- Closes one end of a desk case between two corner posts and carries the outer slides of two drawers.
- Datum: case underside for heights, the posts' centre line for depth, midway between the posts for length.
- Posts: 50 mm square, 458 mm apart. Each has 8 mm holes, 13 mm deep, at heights 75 and 250 mm, 4 mm outside the centre line, for 8 x 30 mm dowels.
- A rail below has its top at 35 mm. The desk top's underside is at 292 mm and is glued on.
- Slide packing, 18 mm thick, fills the space from this part to the posts' inner faces. Its screws enter 12 mm, at heights 91.5 and 212.5 mm, 150 mm to each side of the middle.
- Each slide carries about 37 N.
- Should look like a traditional framed panel, painted white, at low cost. The outer face must stay inside the posts.
- 6,000 a year.

The packing puts the inner face 7 mm inside the posts' centre line, and the dowels lie 4 mm outside it. A 22 mm board centred on the dowels fits both, and its outer face sits 10 mm inside the posts' outer faces.

A true frame and panel would need five pieces and their joints. One MDF board, 458 x 257 mm, with a 4 mm recess routed in its outer face gives the same look under paint. The border is 80 mm wide at the ends and 45 mm at top and bottom. A router can't cut square corners, so the recess has four of 3 mm radius, for a 6 mm cutter.

The end holes are 8 mm across and 19 mm deep, so they stay within the full-thickness border with 7 mm of board on each side. With the posts' 13 mm they leave 2 mm of spare depth for a 30 mm dowel.

The four screw pilots inside are 12.5 mm deep. They fall at the edge of the recess, where the board is 18 mm at its thinnest, so at least 5.5 mm remains.

The part in FreeCAD (millimetres):

```python
"""End panel."""

import FreeCAD as App
import Part
from FreeCAD import Vector

DESK_H = 762
THICK = 22
BOARD = 18
GAP = 2  # round the drawer fronts
DOWEL_IN_END = (8, 19)
SHORT_PILOT = (2.5, 12.5)
CASE_Z = 452
POST = 50
CASE_H = DESK_H - BOARD - CASE_Z
FRONT_Y, REAR_Y = -533, -POST / 2
END_L = REAR_Y - FRONT_Y - POST
END_X, END_RAIL_H = 4, 35  # the panel's middle lies END_X outside the post's
END_INSIDE = END_X - THICK / 2
END_STILE, END_BORDER, END_SINK = 80, 45, 4
END_CORNER_R = 3  # corners of the recess, for a 6 mm cutter
END_DOWELS = (75, 250)
STACK_RAIL_H = 30
BATTEN_SCREW = 150
FRONT_H = 119
LOWER_Z = STACK_RAIL_H + GAP + FRONT_H / 2
UPPER_Z = LOWER_Z + FRONT_H + GAP


def hole(size, start, direction):
    diameter, depth = size
    return Part.makeCylinder(diameter / 2, depth, start, direction)


panel = Part.makeBox(
    THICK, END_L, CASE_H - END_RAIL_H, Vector(END_INSIDE, -END_L / 2, END_RAIL_H)
)

# frame and panel routed from one board
recess = Part.makeBox(
    END_SINK,
    END_L - 2 * END_STILE,
    CASE_H - END_RAIL_H - 2 * END_BORDER,
    Vector(
        END_X + THICK / 2 - END_SINK,
        -END_L / 2 + END_STILE,
        END_RAIL_H + END_BORDER,
    ),
)
corners = [e for e in recess.Edges if abs(e.tangentAt(e.FirstParameter).x) > 0.99]
recess = recess.makeFillet(END_CORNER_R, corners)
panel = panel.cut(recess)

holes = []
for z in END_DOWELS:
    holes.append(hole(DOWEL_IN_END, Vector(END_X, -END_L / 2, z), Vector(0, 1, 0)))
    holes.append(hole(DOWEL_IN_END, Vector(END_X, END_L / 2, z), Vector(0, -1, 0)))
for z in (LOWER_Z, UPPER_Z):
    for y in (-BATTEN_SCREW, BATTEN_SCREW):
        holes.append(hole(SHORT_PILOT, Vector(END_INSIDE, y, z), Vector(1, 0, 0)))
panel = panel.cut(holes)

result = panel
Part.show(result)
```
